The wearer's thumb, 22 mm over its knuckle, is moved by a ring that hangs under the first thumb link of a hand exoskeleton. The ring must pass the knuckle and let the skin slide. The link is about 20.5 mm thick there, and its underside can take a recess up to 8 mm deep and 6 mm long. A cord runs along the link in a 2 mm bore, 5.5 mm below its axis, and must stay free. A stiff thumb drags the ring along the link with up to 35 N. Each of the 20 made a year is for one person's measure.

Every ring has its own bore, so it is printed, in sintered PA12 for toughness against skin. For this thumb the bore is 24 mm, 2 mm over the knuckle, with a 4 mm wall, and the bore's edges are rounded to 0.4 mm.

Two prongs, 3.2 mm wide and 5.5 mm long, go up into the link to be bonded. They leave 4.2 mm between them, so the cord's bore passes untouched. Their sides give about 190 mm² of bond, and 35 N on that is only 0.2 MPa.

The drag also bends the ring, and most when the ring lifts the thumb, as the skin then rubs on the bottom of the bore, 12 mm below the centre. At 4 mm above the centre, 35 x 16 = 560 N mm falls on the two arms, which a 2 mm wall would make 2.1 mm thick. A 3 mm wide ring would see 89 MPa there, more than nylon stands. One that widens from 3 mm at the bottom to 5 mm at its root would be 4.3 mm wide there and still see 43 MPa, close to what nylon stands. So the ring is 5 mm wide at the bottom and 5.5 mm at its root, which would bring such arms to 29 MPa at most.

Beside the prongs the ring runs level, and there the drag twists it. Each side takes half of the drag, about 25 mm above the bottom of the bore: 17.5 x 25 = 440 N mm. A 2 mm wall would see about 62 MPa of shear, far more than nylon stands. So the wall is 4 mm, which brings the shear to 19 MPa and the arms to 15 MPa. The thumb lies 2 mm further from the link for it.

Where the prongs leave the ring, 16 mm above the centre, 35 x 28 = 980 N mm falls on the two of them. At 2.4 mm wide and 5 mm deep they would see 49 MPa. At 3.2 mm and 5.5 mm they see 30 MPa, and as they are wider only on their outer sides, the cord keeps its 4.2 mm.

The link's designer is asked for a recess to match: 5.9 mm long, with a slot 3.6 mm wide for each prong. This fits the 6 mm that the link can take, with 0.2 mm of bond on either side.

CAD program (CadQuery, mm):

```python
"""Thumb ring."""

import cadquery as cq

LEAD_IN = 0.3
RING_SIZES = {"Thumb ring": 24, "Base ring": 21, "Middle ring": 18, "End ring": 16}  # bores to suit the wearer
RING_WALL = 4  # the drag twists the ring beside its prongs
RING_W = 5  # at the bottom of the thumb's ring
RING_EDGE = 0.4
RING_ROOTS = {24: 5.5, 21: 4.5, 18: 4.2, 16: 3.5}  # by its bore, a ring widens to this at its root, for the drag of the finger in it
PRONG_W, PRONG_PITCH, PRONG_L = 3.2, 7.4, 5.5  # past the ring's crown; they leave 4.2 for the cord


def ring_outline(bore_d):
    """The ring's disc, with two prongs toward +y that straddle the closing cord."""
    r = bore_d / 2 + RING_WALL
    reach = r + PRONG_L
    return (
        cq.Sketch()
        .circle(r)
        .push([(-PRONG_PITCH / 2, reach / 2), (PRONG_PITCH / 2, reach / 2)])
        .rect(PRONG_W, reach)
        .reset()
        .clean()
    )


bore_d = RING_SIZES["Thumb ring"]

r, root = bore_d / 2 + RING_WALL, RING_ROOTS[bore_d] / 2
taper = (
    cq.Workplane("YZ")
    .polyline([(-r - 1, RING_W / 2), (r, root), (r, root + 1), (-r - 1, root + 1)])
    .close()
    .extrude(2 * r, both=True)
    .mirror("XY", union=True)
)
bore = cq.Workplane("XY").circle(bore_d / 2).extrude(2 * root, both=True)

ring = (
    cq.Workplane("XY")
    .placeSketch(ring_outline(bore_d))
    .extrude(root, both=True)
    .faces(">Y")
    .edges()
    .chamfer(LEAD_IN)
    .cut(taper)
    .cut(bore)
    .edges("%ELLIPSE")
    .filter(lambda edge: edge.IsClosed())
    .fillet(RING_EDGE)
)

result = ring
```
